Design the upright that joins the lower and upper crossbars at each corner of a small vehicle's welded aluminium frame; 800 are needed a year. Heights are from the floor and y from the vehicle's middle. The lower crossbar's top is at 198 and its axis at y = 702; the upper one's underside is at 453 and its axis at y = 694. Both are 30 wide and end at x = 352. In that outboard plane an end panel is held by M6 screws at y = 702, at heights of 250 and 385, and a 16 mm round standoff is welded on at y = 700, height 299. When the laden vehicle skids sideways, the upright's head is pushed with 350 N. The vehicle works outdoors, down to -20 °C, and the upright stands in the tyres' spray.

The gap between the crossbars sets the length at 255. With both ends welded, 350 N at the head bends each end by 350 x 127.5 = 45 N m. Square 6061 tube of 30 x 30 x 3 has a modulus of 2,657 mm³, so the lower weld sees 17 MPa.

The tube stands centred on the lower crossbar, in line with the panel's screws. It overhangs the upper crossbar by 8, which leaves 22 of its 30 seated and welded, at about 25 MPa.

Two 9 mm holes in the outboard face take M6 rivet nuts, 75.5 below and 59.5 above the middle. The standoff's weld falls between them on plain wall. A 4 mm hole in the inboard face, 10 above the foot, drains the tube. The overhang leaves a slot of 5 x 24 open at the tube's head, so spray runs in; with the hole halfway up, it would stand up to 125 deep on the welded foot and could split the tube when it freezes. Below the drain only 8 can stay, which has room to freeze upward. The 17 MPa at the foot, tripled at the hole's edge, is still under half the yield of welded 6061. Sawing and drilling are all it needs before the fixture.

The model, in FreeCAD:

```python
"""Corner post, drawn lying down: the origin is the middle of its length, 325.5 above the floor, +x points up and +z outboard."""

import FreeCAD as App
import Part
from FreeCAD import Vector

RIVET_NUT_HOLE = 9
SKIN = 2
DECK_Z = 485
PANEL_SCREW_Z = (250, 385)
TUBE = 30
TUBE_WALL = 3
DRAIN = 4
DRAIN_UP = 10  # from the foot to the drain's middle
RAIL_Z = 153
H = TUBE / 2
LOW_Z = RAIL_Z + TUBE
TOP_Z = DECK_Z - SKIN - H
Z = Vector(0, 0, 1)


def square_tube(size, wall, length):
    inner = size - 2 * wall
    outside = Part.makeBox(length, size, size, Vector(-length / 2, -size / 2, -size / 2))
    inside = Part.makeBox(length, inner, inner, Vector(-length / 2, -inner / 2, -inner / 2))
    return outside.cut(inside)


POST_L = TOP_Z - LOW_Z - TUBE
POST_Z = (TOP_Z + LOW_Z) / 2

post = square_tube(TUBE, TUBE_WALL, POST_L)

# Each hole starts on the tube's axis and goes out through one wall
holes = [Part.makeCylinder(RIVET_NUT_HOLE / 2, TUBE, Vector(z - POST_Z, 0, 0), Z) for z in PANEL_SCREW_Z]
holes.append(Part.makeCylinder(DRAIN / 2, TUBE, Vector(DRAIN_UP - POST_L / 2, 0, 0), -Z))
for hole in holes:
    post = post.cut(hole)

result = post
Part.show(result)
```
